We need 100,000 a year of a small double gear for the fast end of a micro servo's train, running greased on a fixed 1.0 mm steel pin at up to 7,710 rpm under load and passing on 3.2 mN m at stall. Taking the thrust face under it as z = 0, a ten-tooth brass pinion (module 0.2, 20 degrees, shift +0.3) drives it from 3.1 mm away at z = 0 to 2.0, and it drives an acetal wheel of 58 teeth (module 0.15, 20 degrees, shift -0.4), 8.88 mm across and 5.475 mm away, at z = 0 to 0.9. The driven side must step down 2.1:1, a stop above limits it to z = 2.15, and its play hardly reaches the servo's arm.

Stall puts only 3.2 / 1.125 = 2.8 N on the pinion's teeth, so plain PA6 without glass is enough. It also runs well against acetal. Moulding wheel, pinion and bore in one mould half keeps them concentric, which matters more than strength at this speed.

The 2.1:1 step needs 21 teeth, and the 5.475 mm centre distance leaves 15 for the pinion. The 4.48 mm wheel would strike the large acetal wheel at the same level, so it sits on top, from z = 1.1 to 2.0, and clears it by 0.2. Below it the 1.1 mm pinion covers the mating face fully.

The bore is 1.03 on the 1.0 pin: free running is worth more here than closeness, as the play hardly shows at the arm. Three gates break off in wells 0.3 deep in the top face, so no stub can rub on the stop.

The model, in CadQuery:

```python
"""First gear."""

import math
import cadquery as cq

LEAD_IN, EDGE_BREAK = 0.3, 0.1
LIGHT_FORM = (20, 0.2, 0.3, 0.12)
FINE_FORM = (20, 0.2, 0.35, 0.12)
TIP_LAND = 0.25  # of the module: teeth that would be more pointed are topped
MESH_1 = (0.2, 10, 21, 0.3, -0.3, LIGHT_FORM)
MESH_2 = (0.15, 15, 58, 0.4, -0.4, FINE_FORM)


def tip_radius(module, teeth, shift):
    return module * (teeth / 2 + 1 + shift)


WHEEL_GAP = 0.2
FAST_PLAY = 0.03
THRUST_H = 0.2
FACE_1 = 0.9
FACE_2 = 0.9
SECOND_Z = THRUST_H
FIRST_TOP = SECOND_Z + FACE_2 + WHEEL_GAP + FACE_1
GATES, WELL_DEPTH = 3, 0.3  # each pin gate breaks off in a well, below the gear's face
FIRST_WELL_D = 0.8
FIRST_GATE_R = 1.15
SHORT_PIN_D = 1


def polar(radius, degrees):
    return radius * math.cos(math.radians(degrees)), radius * math.sin(math.radians(degrees))


def teeth(module, count, shift, pressure_angle, clearance, thinning=0):
    """An involute spur gear's outline with round roots, one tooth on +x."""
    alpha = math.radians(pressure_angle)
    pitch_r = module * count / 2
    base_r, tip_r = pitch_r * math.cos(alpha), tip_radius(module, count, shift)
    root_r = tip_r - (2 + clearance) * module
    foot_r = max(base_r, root_r + 0.3 * module)
    thickness = module * (math.pi / 2 + 2 * shift * math.tan(alpha) - thinning)

    def half_angle(radius):
        roll = math.acos(min(base_r / radius, 1))
        return math.degrees(thickness / (2 * pitch_r) + math.tan(alpha) - alpha - math.tan(roll) + roll)

    while 2 * tip_r * math.radians(half_angle(tip_r)) < TIP_LAND * module:
        tip_r -= 0.01 * module
    flank = [(r, half_angle(r)) for r in (foot_r, (foot_r + tip_r) / 2, tip_r)]
    step = 360 / count
    outline = cq.Workplane("XY").moveTo(*polar(foot_r, -flank[0][1]))
    for k in range(count):
        rising = [polar(r, k * step - a) for r, a in flank]
        falling = [polar(r, k * step + a) for r, a in reversed(flank)]
        outline = (
            outline.threePointArc(rising[1], rising[2])
            .threePointArc(polar(tip_r, k * step), falling[0])
            .threePointArc(falling[1], falling[2])
            .threePointArc(polar(root_r, (k + 0.5) * step), polar(foot_r, (k + 1) * step - flank[0][1]))
        )
    return outline.close()


def pinion_of(mesh):
    module, count, _, shift, _, (pressure_angle, _, clearance, backlash) = mesh
    return teeth(module, count, shift, pressure_angle, clearance, backlash)


def wheel_of(mesh):
    module, _, count, _, shift, (pressure_angle, clearance, _, _) = mesh
    return teeth(module, count, shift, pressure_angle, clearance)


def gate_wells(ring_r, z, diameter):
    """Wells for the pin gates, in the face at z."""
    return (
        cq.Workplane("XY", origin=(0, 0, z))
        .polarArray(ring_r, 0, 360, GATES)
        .circle(diameter / 2)
        .extrude(WELL_DEPTH, both=True)
    )


def compound_gear(lower, step, upper, height, bore, wells):
    """Two gears in one moulding: the lower one up to the step, the upper one from there, on a running bore."""
    running_bore = (
        cq.Workplane("XZ")
        .polyline([(0, 0), (bore / 2 + EDGE_BREAK, 0), (bore / 2, LEAD_IN), (bore / 2, height), (0, height)])
        .close()
        .revolve(360, (0, 0, 0), (0, 1, 0))
    )
    return (
        lower.extrude(step)
        .union(upper.extrude(height - step).translate((0, 0, step)))
        .cut(running_bore)
        .cut(wells)
    )


height = FIRST_TOP - SECOND_Z

result = compound_gear(pinion_of(MESH_2), height - FACE_1, wheel_of(MESH_1), height, SHORT_PIN_D + FAST_PLAY, gate_wells(FIRST_GATE_R, height, FIRST_WELL_D))
```
